Two of these contacts under a robot's nose take 19 V and 1 A from the sprung pins of a dock, several times a day. Datum for each: the centre of the contact area, at the level of the robot's underside, x outward, heights upward.

The contact should lie level with the underside and offer the pins about 15 × 14 mm. The plastic floor has a recess for it, 0.5 deep, from x -7.8 and 14.4 wide. From x 6.9 to 17.8 a pocket of the same width goes up to a flat roof at 3.5. A 2.2 mm screw enters that roof at x 13.5; its head is 4.2 across and 1.8 high and must not stand out below. The lead comes through the roof at x 10.5, 4.8 off the middle, and is soldered on. Wet floors, dust, scraping. 120,000 a year.

The contact lies at the underside but its screw must hide above it, so the pad is a Z: a contact face, a 3 mm riser and a flange against the pocket's roof. The screw's head then ends 1.2 mm above the underside.

Brass strip of 0.5 mm conducts well and bends without cracking at an inside radius of 0.5 mm. It fills the recess, so its face lies level with the floor. At 14 mm wide its section is 7 mm², far more than 1 A needs; the dock's pins set the width.

With 120,000 a year, a progressive die pierces the 2.5 mm hole, makes both bends and cuts the pad off. Nickel plating follows, against tarnish from wet floors, and it takes solder on the flange.

The model, in FreeCAD:

```python
"""Charging pad. A Z of brass strip: the contact face lies in the belly, and the flange hides its screw's head."""

import FreeCAD as App
import Part
from FreeCAD import Vector

SMALL_CLEAR = 2.5
BELLY_Z = 10
PAD = (15, 14)
PAD_T = 0.5
PAD_SEAT_Z = 13
PAD_SCREW = 13.5
PAD_FLANGE = 4

t, rise, edge = PAD_T, PAD_SEAT_Z - BELLY_Z, PAD[0] / 2
section = [(-edge, 0), (edge + t, 0), (edge + t, rise), (PAD_SCREW + PAD_FLANGE, rise), (PAD_SCREW + PAD_FLANGE, rise + t), (edge, rise + t), (edge, t), (-edge, t)]
outline = Part.makePolygon([Vector(x, -PAD[1] / 2, z) for x, z in section + section[:1]])
pad = Part.Face(outline).extrude(Vector(0, PAD[1], 0))
for x, z, r in ((edge + t, 0, 2 * t), (edge, t, t), (edge + t, rise, t), (edge, rise + t, 2 * t)):
    corner = [e for e in pad.Edges if e.CenterOfMass.distanceToPoint(Vector(x, 0, z)) < 1e-3]
    pad = pad.makeFillet(r, corner)
pad = pad.cut(Part.makeCylinder(SMALL_CLEAR / 2, 2, Vector(PAD_SCREW, 0, rise - 1)))

result = pad
Part.show(result)
```
